Background: six posts hold up the roof frame over a tracked vehicle's engine bay. These are the two at the front, which also hold the sides of the nose.
Requirements, with heights from the deck:
- Stand on the deck, and carry a 40 mm square rail whose underside is at 570 mm, centred on the post. The deck's inboard edge is bent down with an outside radius of 14 mm; its flat top starts 7 mm inboard of the post's axis.
- Offer a flat face 20 mm inboard of the post's axis for a 2 mm panel, held by M6 screws at 92 and 462 mm on the face's middle line. The screws come from the engine bay, and nobody can reach behind them.
- Carry a share of a removable hood of about 45 kg, on a machine that shakes.
- Damp, painted surroundings.
- 100 pieces a year.

A sixth of 45 kg is nothing for any steel tube, so joints and fasteners choose the section. I take 40 × 40 × 3 mm box section in S235: it matches the rail above, so the faces lie flush, and half its width puts the inboard face at the 20 mm asked for.

Since nobody can reach behind the screws, the post takes blind rivet nuts. An M6 nut of this kind grips at most 3 mm, which is the tube's wall. Its 9 mm holes are countersunk to 10, so that the heads sit flush and the panel lies flat. The post is 574 mm long over all. A tube laser cuts its ends and both holes; then the holes are countersunk, and the post is welded at both ends.

A foot cut square at 570 mm does not meet the deck all round: its inboard 13 mm hang over the deck's bend, and the gap under the inboard wall grows from 4 mm inside the tube to 9 mm at the face, too wide for a sound weld. So the inboard wall reaches 4 mm below the deck's top, and the side walls follow the bend down to it. That leaves 0.2 mm under the wall's inner edge, opening to 5 mm at the face: a ready groove for the weld, which can now run all round.

CAD program (OpenSCAD, mm):

```openscad
// Front post.

$fn = 96;

RIVET_NUT = [9, 10, 11.2];  // M6: hole, countersunk head, length as set
DECK_Z = 468;
FRAME_BOX = [40, 40, 3, 5];  // width, height, wall, outside radius
SKIN = 2;
BODY_TOP = 1080;
CHEEK_SCREWS_Z = [560, 930];
DECK_EDGE = 21;  // the deck's inboard edge from the post's axis
DECK_BEND = 14;  // the outside radius of its bend
FOOT_LAP = 4;  // the inboard wall reaches so far below the deck's top

RAIL_Z = BODY_TOP - SKIN - FRAME_BOX[1] / 2;
POST_H = RAIL_Z - FRAME_BOX[1] / 2 - DECK_Z;

foot = -POST_H / 2;  // the deck's top
eps = 0.01;

module rounded_rectangle(w, h, r) {
    offset(r = r) square([w - 2 * r, h - 2 * r], center = true);
}

module box_section(section) {
    w = section[0];
    h = section[1];
    wall = section[2];
    r = section[3];
    difference() {
        rounded_rectangle(w, h, r);
        rounded_rectangle(w - 2 * wall, h - 2 * wall, r - wall);
    }
}

// A countersunk hole for a rivet nut, down along -z from the face at z = 0
module rivet_nut_hole(depth) {
    r = RIVET_NUT[0] / 2;
    sink = RIVET_NUT[1] / 2 - r;
    translate([0, 0, -depth]) cylinder(r = r, h = depth + eps);
    translate([0, 0, -sink]) cylinder(r1 = r, r2 = r + sink + eps, h = sink + eps);
}

// The deck with its bend, which the foot is cut to; +y is inboard
module deck() {
    rotate([90, 0, 90])
        linear_extrude(2 * FRAME_BOX[0], center = true)
            hull() {
                translate([-DECK_EDGE, foot - 2 * DECK_BEND]) square([2 * DECK_EDGE, DECK_BEND]);
                translate([-DECK_EDGE, foot - 2 * DECK_BEND]) square([DECK_EDGE, 2 * DECK_BEND]);
                translate([DECK_EDGE - DECK_BEND, foot - DECK_BEND]) circle(DECK_BEND);
            }
}

difference() {
    translate([0, 0, foot - FOOT_LAP])
        linear_extrude(POST_H + FOOT_LAP) box_section(FRAME_BOX);
    for (z = CHEEK_SCREWS_Z)
        translate([0, FRAME_BOX[0] / 2, z - DECK_Z - POST_H / 2])
            rotate([-90, 0, 0]) rivet_nut_hole(FRAME_BOX[2] + 1);
    deck();
}
```
